- This part carries two spray nozzles under a drone's arm. The liquid runs in separate hoses.
- Datum: the bar's middle, with the bar level.
- Hanger: an upright aluminium rod, 16 mm across, comes down at the middle and carries the bar. Its end stops 2 mm above the bar's axis.
- Nozzle bodies: one at each end, made for 20 mm tube. A 16.7 mm spigot goes 15 mm in, and an M3 screw enters it from above, 7 mm from the tube's end. The outlet hangs 10 mm beyond that end.
- Outlets: 220 to 230 mm apart.
- A hose tee clips round the same 20 mm diameter, 20 mm off the middle.
- Load: the friction hinge above slips at about 1.5 N·m.
- Wet with pesticide; 1,200 a year.

The nozzle bodies and the tee fix the outside at 20 mm. I use 6061 tube with a 1.5 mm wall: its 17 mm bore takes the 16.7 mm spigots, and it welds to the rod.

Sawn to 204 mm, it puts the outlets 204 + 2 x 10 = 224 mm apart. A 3.4 mm hole sits 7 mm from each end for the nozzle's screw.

A 16.2 mm hole at the middle goes through the upper wall only. The rod sits inside it and is welded round the rim, while the lower wall stays whole. That lower half alone has a section modulus of about 60 mm³, so 1.5 N·m gives 25 MPa before the weld helps. The bar is anodised after welding, so that the joint is covered too.

CAD program (OpenSCAD, mm):

```openscad
// Lance bar. It runs along x from its end at the origin, so the brief's datum, its middle, lies at x = 102; z points up.

$fn = 96;
eps = 0.01;

CLEAR_3 = 3.4;  // M3, ISO 273 medium
TUBE_WALL = 1.5;
ROD_D = 16;
BAR_D = 20;
BAR_L = 204;
NOZZLE_SCREW = 7;

// down from the top of the bar
module drill(d, depth, x) {
    deep = depth + 0.5;
    translate([x, 0, BAR_D / 2 - deep])
        cylinder(d = d, h = deep + eps);
}

module tube(d, wall, length) {
    rotate([0, 90, 0])
        linear_extrude(length)
            difference() {
                circle(d = d);
                circle(d = d - 2 * wall);
            }
}

difference() {
    tube(BAR_D, TUBE_WALL, BAR_L);
    drill(ROD_D + 0.2, BAR_D / 2 - 2, BAR_L / 2);
    for (x = [NOZZLE_SCREW, BAR_L - NOZZLE_SCREW])
        drill(CLEAR_3, 2, x);
}
```
